This shaft carries a motor's rotor at 3,000 rpm and gives out 9 N m at peak. Its end takes 400 N across at mid-length and 150 N along the axis either way.

Positions run forward from the rear bearing's rear face:

- rear bearing, bore 17: 0 to 12
- sensor magnet, bore 22: 13.5 to 18.5
- rotor core between two plates, bore 24, pressed on: 31.5 to 92.5
- front bearing 6204, bore 20, inner ring 28.6 outside: 106 to 120, fixed both ways, with a 20 × 1.2 circlip in front
- cover opening, bore 22: 121.8 to 124
- shaft end 19 h6 × 44 for a 6 × 6 × 30 key: from 125.5

Core and magnet have a tongue each, 4.9 wide with its tip at radius 10.3, and must line up with each other. We build 10,000 a year.

The diameters settle most of the shape, and C45 bar, turned and ground between centres, suits it. At the front bearing the side load gives 400 N × 34.5 mm = 13.8 N m, about 18 MPa in a 20 mm journal. The circlip's groove sees about 16 MPa, so plain carbon steel is ample even with the groove's sharp corners.

A 27 mm collar stands between rotor and front bearing. The rotor stops against it from the rear and the bearing from the front, and it stays below the inner ring's 28.6. Behind it the steps fall from 24 to 22 to 17, so every piece slides freely until it reaches its own diameter.

One 5 mm groove, its floor at radius 10, runs from the rear through both seats. It lines up core and magnet by itself, and passes above the 17 mm journal without cutting it.

The rotor's seat is 0.04 over size for the press fit. Reliefs 0.25 deep let the grinding wheel run out. The keyway is 3.5 deep and open at the tip.

The part in OpenSCAD (millimetres):

```openscad
// Shaft. Its z = 0 is its rear end, 0.5 behind the rear bearing's rear face.

$fn = 96;

COVER_H = 22;
HOUSING_L = 90;
Z_FLANGE = COVER_H + HOUSING_L;
FRONT_SEAT_Z = 14;              // shoulder for the outer ring
REAR_SEAT_Z = 3.5;
FRONT_BEARING = [20, 47, 14, 28.6, 7.9];            // ISO 15 6204
REAR_BEARING = [17, 40, 12, 24.4, 6.7];             // ISO 15 6203
Z_FRONT_BEARING = Z_FLANGE + FRONT_SEAT_Z - FRONT_BEARING[2];
WAVE_FITTED = 2.5;
Z_REAR_BEARING = REAR_SEAT_Z + WAVE_FITTED;
SHAFT_GROOVE_D = 19;
SHAFT_GROOVE_W = 1.3;
SHEET_T = 0.5;
SHEETS = 110;
STACK_L = SHEET_T * SHEETS;
Z_STACK = 40.5;
PLATE_T = 3;
RING_H = 5;
Z_RING = 19.5;
SHAFT_L = 170;
Z_SHAFT = 5.5;
// 19 h6 shaft end
END_D = 19;
END_L = 44;
END_CHAMFER = 1.2;
// DIN 332 A 2 x 4.25
CENTRE_D = 2;
CENTRE_MOUTH = 4.25;
CENTRE_DEPTH = 3.7;
KEY_W = 6;
// DIN 6885, 6 N9, open at the tip
KEYWAY_W = KEY_W - 0.02;
KEYWAY_DEPTH = 3.5;
KEYWAY_L = 36;
COLLAR_D = 27;
CORE_SEAT_D = 24;
RING_SEAT_D = 22;
JOURNAL_FIT = 0.01;             // k5 journals
CORE_FIT = 0.04;
RING_PLAY = 0.06;
// groove for the tongues of core and sensor magnet
SPLINE_W = 5;
SPLINE_R = 10;
// reliefs for the grinding wheel
NECK_W = 2;
NECK_DEPTH = 0.25;
STEP_CHAMFER = 0.4;
S_RING_SEAT = Z_REAR_BEARING + REAR_BEARING[2] - Z_SHAFT;
S_CORE_SEAT = Z_RING + RING_H - Z_SHAFT;
S_COLLAR = Z_STACK + STACK_L + PLATE_T - Z_SHAFT;
S_JOURNAL = Z_FRONT_BEARING - Z_SHAFT;
S_GROOVE = S_JOURNAL + FRONT_BEARING[2];
S_END = SHAFT_L - END_L;
S_SPLINE_END = S_COLLAR - 0.5;

// How far a face with that draft leans over that height.
function lean(height, angle) = height * tan(angle);

// Diameter, start and end of each step, from the rear.
shaft_steps = [
    [REAR_BEARING[0] + JOURNAL_FIT, 0, S_RING_SEAT],
    [RING_SEAT_D - RING_PLAY, S_RING_SEAT, S_CORE_SEAT],
    [CORE_SEAT_D + CORE_FIT, S_CORE_SEAT, S_COLLAR],
    [COLLAR_D, S_COLLAR, S_JOURNAL],
    [FRONT_BEARING[0] + JOURNAL_FIT, S_JOURNAL, S_END],
    [END_D, S_END, SHAFT_L]
];

// Diameter, start and width of the grinding reliefs and of the snap ring's groove.
shaft_necks = [
    [REAR_BEARING[0] - 2 * NECK_DEPTH, S_RING_SEAT - NECK_W, NECK_W],
    [CORE_SEAT_D - 2 * NECK_DEPTH, S_COLLAR - NECK_W / 2, NECK_W / 2],
    [FRONT_BEARING[0] - 2 * NECK_DEPTH, S_JOURNAL, NECK_W],
    [SHAFT_GROOVE_D, S_GROOVE, SHAFT_GROOVE_W]
];

// (radius, z) of one step, with its lead-ins.
function step_contour(d, start, end) =
    let (
        r = d / 2,
        rear = start > 0 ? STEP_CHAMFER : 2 * STEP_CHAMFER,
        front = end == SHAFT_L ? END_CHAMFER
              : end == S_END ? STEP_CHAMFER / 2
              : STEP_CHAMFER
    )
    concat(
        start <= S_COLLAR ? [[r - rear, start], [r, start + rear]] : [[r, start]],
        end > S_COLLAR ? [[r, end - front], [r - front, end]] : [[r, end]]
    );

// (radius, z) from the rear end to the tip, with a lead-in at each step.
shaft_contour = [for (s = shaft_steps) each step_contour(s[0], s[1], s[2])];

// Half the section of the shaft, with its centre holes and necks.
module shaft_section() {
    cone = (CENTRE_MOUTH - CENTRE_D) / 2 / tan(30);
    centre = [
        [CENTRE_MOUTH / 2, 0],
        [CENTRE_D / 2, cone],
        [CENTRE_D / 2, CENTRE_DEPTH],
        [0, CENTRE_DEPTH + lean(CENTRE_D / 2, 31)]
    ];
    difference() {
        polygon(concat(
            [for (i = [len(centre) - 1 : -1 : 0]) centre[i]],
            shaft_contour,
            [for (p = centre) [p[0], SHAFT_L - p[1]]]
        ));
        for (n = shaft_necks)
            translate([n[0] / 2, n[1]])
                square([COLLAR_D - n[0] / 2, n[2]]);
    }
}

// Slot along z, centred on the origin, from y = 0 to y = depth.
module slot(length, width, depth) {
    translate([0, depth, 0])
        rotate([90, 0, 0])
            linear_extrude(depth)
                hull()
                    for (side = [-1, 1])
                        translate([0, side * (length - width) / 2])
                            circle(d = width);
}

module shaft() {
    difference() {
        rotate_extrude() shaft_section();
        // output keyway
        translate([0, END_D / 2 - KEYWAY_DEPTH, SHAFT_L])
            slot(2 * KEYWAY_L, KEYWAY_W, KEY_W);
        // groove for the tongues
        translate([0, SPLINE_R, 0])
            slot(2 * S_SPLINE_END, SPLINE_W, SPLINE_W);
    }
}

shaft();
```
